- Body of a camera lift on a forklift: it holds the motor at the top and the ram's guide at the foot. One per carriage, 200 a year.
- Datum: lift axis and the housing's foot (z up); mm.
- Motor: 42.3 square, z 214 to 261, on a plate centred at z 210 that takes M4 screws 8 either side of the axis.
- Ram guide: in the foot, M4 screws 16.5 either side, at z 20.
- A slider 42 square runs between them without touching. Its magnet faces left and must trip two switches outside, at z 51 and 198, each with M3 screws 9 either side.
- Also on the left: a cable splitter (M3, z 120) and the motor's plug (10 mm hole, z 246). A fork comes within 49 of the axis there.
- Rear: fixed permanently to a steel bracket.
- Force: up to 380 N along the axis.

A square motor and a square slider ask for a square tube. Stock 50 x 50 x 3 has 44 mm inside, which leaves 0.85 mm round the motor and 1 mm round the slider, so the bore stays as bought. The tube is sawn to 263 mm, which covers the motor's top.

The switches must see a magnet through the wall, which rules out carbon steel. Stainless 304 does it, and can still be welded to the steel bracket.

Every hole is in the left wall: four of 4.5 mm for the guide and motor plate, five M3 threads for switches and splitter, and one of 10 mm for the plug. One drilling jig then sets all heights from the foot. The screws also draw guide and motor plate against the same wall, so both line up on one face whatever the tube's tolerance. The rear is left plain for welding.

CAD program (build123d, mm):

```python
"""Lift housing."""

from build123d import *

CLEAR = {3: 3.4, 4: 4.5, 5: 5.5, 6: 6.6, 8: 9, 10: 11, 12: 13.5}  # ISO 273 medium
LIFT_STROKE = 150
LIFT_Z = (130, 393)
LIFT_W, LIFT_WALL, LIFT_R = 50, 3, 5  # square tube
LIFT_IN = LIFT_W - 2 * LIFT_WALL
RAM_Z = (-22, 178)
GUIDE_SCREW, MOTOR_PLATE_SCREW = (16.5, 20), 8  # from the middle, and above the tube's end; from the middle
SLIDER_T = 6
MOTOR_PLATE_Z, MOTOR_PLATE_T = 336, 8
LIFT_LEAD_Z, LIFT_LEAD_HOLE, LIFT_SPLITTER_Z = 376, 10, 250  # the motor's plug and cable
LIFT_SWITCH_Z = (RAM_Z[1] + SLIDER_T / 2, RAM_Z[1] + LIFT_STROKE)  # the upper one trips a little before the end
LIFT_SWITCH_SCREW = 9
RIGHT = (1, 0, 0)
LEFT = (-1, 0, 0)
REAR = (0, 1, 0)
HANG = (Align.CENTER, Align.CENTER, Align.MAX)


def facing(point, way):
    """A place whose z axis points along way."""
    return Plane(point, x_dir=REAR if abs(way[0]) == 1 else RIGHT, z_dir=way).location


def drilled(points, way, d, depth):
    with Locations(*[facing(p, way) for p in points]):
        Cylinder(d / 2, depth, align=HANG, mode=Mode.SUBTRACT)


def housing_screws():
    """(y, z above the housing's foot) in its left wall."""
    rows = (GUIDE_SCREW, (MOTOR_PLATE_SCREW, MOTOR_PLATE_Z + MOTOR_PLATE_T / 2 - LIFT_Z[0]))
    return [(side * y, z) for y, z in rows for side in (-1, 1)]


def lift_wall_holes():
    """(y, z above the housing's foot, diameter) in its left wall."""
    foot = LIFT_Z[0]
    switches = [(y, z - foot, 3) for z in LIFT_SWITCH_Z for y in (-LIFT_SWITCH_SCREW, LIFT_SWITCH_SCREW)]
    return [(y, z, CLEAR[4]) for y, z in housing_screws()] + switches + [(0, LIFT_SPLITTER_Z - foot, 3), (0, LIFT_LEAD_Z - foot, LIFT_LEAD_HOLE)]


with BuildPart() as housing:
    with BuildSketch():
        RectangleRounded(LIFT_W, LIFT_W, LIFT_R)
        RectangleRounded(LIFT_IN, LIFT_IN, LIFT_R - LIFT_WALL, mode=Mode.SUBTRACT)
    extrude(amount=LIFT_Z[1] - LIFT_Z[0])
    for y, z, d in lift_wall_holes():
        drilled([(-LIFT_W / 2, y, z)], LEFT, d, LIFT_WALL)

result = housing.part
```
